- Moves with a lifter's slide and interrupts two slot sensors, one near each end of the stroke.
- Datum: the slide's axis, and the rear one of two M2 threads in its flat seat.
- Seat: 3 mm above the axis, from 3.5 mm behind the datum to 17.5 mm ahead. The threads are 14 mm apart and 4.8 mm to one side of the mid-plane.
- Sensors: forks 6 mm wide in the mid-plane, open from 17 to 24 mm above the axis. Their beams are 21.5 mm apart.
- One edge works both beams, 39 mm ahead of the datum. The rear beam must stay dark when the front one is covered.
- Ahead of the seat, guide rings reach 9.5 mm from the axis.
- The flag passes along a body slot 3.4 mm wide.
- No load beyond its own weight. Quantity: 400 a year.

A thin vane on a flat foot is a sheet part: 0.91 mm stainless 304, laser-cut and bent once with a 1 mm inside radius. It needs no tool of its own.

The vane is 42 mm long. Its front edge switches both sensors, so their spacing does not depend on the vane's length, and the metal behind that edge keeps the rear beam dark while the front one is covered.

It stands in the mid-plane with about 1.2 mm to each side of the body's slot, and rises to 22 mm, 5 mm into the forks. Ahead of the foot its lower edge is 10 mm above the axis, 0.5 mm clear of the guide rings.

The foot is 20 mm long and reaches 7.5 mm from the mid-plane, which puts metal under the whole of each M2 head. The 2.4 mm holes leave some room to set the vane straight.

The part in FreeCAD (millimetres):

```python
"""Flag. The foot lies on z = 0, 3 mm above the slide's axis, and points to -x; its rear end is y = 0, 3 mm behind the rear thread.
The vane stands about x = 0 and reaches forward (+y) past the foot."""

import math
import FreeCAD as App
import Part
from FreeCAD import Vector

CLEAR = {2: 2.4, 2.5: 2.9, 3: 3.4, 4: 4.5}  # clearance holes
FLAT_Z = 3
FLAG_Y, FLAG_FOOT_LONG = (73, 115), 20      # the vane's front edge works both sensors
FLAG_THICK, FLAG_BEND, FLAG_FOOT = 0.91, 1, 7.5
VANE_Z, FLAG_SCREW_X, FLAG_SCREWS = (10, 22), 4.8, 14
FLAG_LONG = FLAG_Y[1] - FLAG_Y[0]

t, high = FLAG_THICK, VANE_Z[1] - FLAT_Z
bend_x, bend_z = -t / 2 - FLAG_BEND, t + FLAG_BEND  # centre of the bend
outer = (FLAG_BEND + t) * math.sqrt(0.5)
inner = FLAG_BEND * math.sqrt(0.5)

angle = Part.Wire([
    Part.makeLine(Vector(-FLAG_FOOT, 0, 0), Vector(bend_x, 0, 0)),
    Part.Arc(Vector(bend_x, 0, 0), Vector(bend_x + outer, 0, bend_z - outer), Vector(t / 2, 0, bend_z)).toShape(),
    Part.makeLine(Vector(t / 2, 0, bend_z), Vector(t / 2, 0, high)),
    Part.makeLine(Vector(t / 2, 0, high), Vector(-t / 2, 0, high)),
    Part.makeLine(Vector(-t / 2, 0, high), Vector(-t / 2, 0, bend_z)),
    Part.Arc(Vector(-t / 2, 0, bend_z), Vector(bend_x + inner, 0, bend_z - inner), Vector(bend_x, 0, t)).toShape(),
    Part.makeLine(Vector(bend_x, 0, t), Vector(-FLAG_FOOT, 0, t)),
    Part.makeLine(Vector(-FLAG_FOOT, 0, t), Vector(-FLAG_FOOT, 0, 0)),
])
flag = Part.Face(angle).extrude(Vector(0, FLAG_FOOT_LONG, 0))

vane_high = VANE_Z[1] - VANE_Z[0]
vane = Part.makeBox(t, FLAG_LONG, vane_high, Vector(-t / 2, 0, high - vane_high))
flag = flag.fuse(vane).removeSplitter()

for y in (-FLAG_SCREWS / 2, FLAG_SCREWS / 2):
    flag = flag.cut(Part.makeCylinder(CLEAR[2] / 2, 4 * t, Vector(-FLAG_SCREW_X, FLAG_FOOT_LONG / 2 + y, -2 * t)))

result = flag
Part.show(result)
```
